At full lift, a fork truck's mast stages hang in each other by their ends. The head of the outer rail then takes the next stage's side forces on its web, which bulges outward and adds to the mast's sway.

Job: back up that web from outside. Datum: the rail's front face, and the top of the cross tie that wraps the rail.
- Rail: channel 177.8 deep, 12.7 web, ending 165 above the tie.
- Side roller at full lift: 50 above the tie, on the web's middle. A side pad bears at 150, from 99 behind the rail's front to the rear flange. Up to 4 kN from either.
- Tie: its arm outside the web is 19 wide and ends 135 behind the rail's front.
- Nothing moves outside the web.

All steel is weldable structural grade. Two per truck, 600 a year.

The web spans 152 between its flanges and bends under a force in its middle. A plate laid flat against it shares that bending. At 19 mm against 12.7 it is (19.05 / 12.7)³ = 3.4 times as stiff as the web wherever it lies on it.

That thickness also matches the tie's arm. The plate stands on the arm, flush with its outer face and its end, and is welded to the rail.

It is 145 wide, from 10 in front of the rail to the arm's end, which covers the web's middle at 89 and leaves the last 30 before the rear flange bare. The pad reaches over that strip too, but there the flange close by holds the web. It is 218 high, past both the roller's and the pad's place, and stands 53 above the rail's end.

S355, as its neighbours, cut from plate with two rounded top corners. No bends or holes are needed. It is painted with the mast.

The model, in CadQuery:

```python
"""Head cheek, as on the right: x outward from the rail's web, y from the truck's nose (the rail's front is at 1,015), z from the floor (the tie's top is at 3,700.1)."""

import cadquery as cq

T19 = 19.05
T38 = 38.1
HEAD_TIE_Z = 3662
TIE_END = 1150

result = (
    cq.Workplane("YZ")
    .moveTo(1005, HEAD_TIE_Z + T38)
    .lineTo(TIE_END, HEAD_TIE_Z + T38)
    .lineTo(TIE_END, 3918)
    .lineTo(1005, 3918)
    .close()
    .extrude(T19)
    .edges("|X and >Z")
    .fillet(8)
)
```
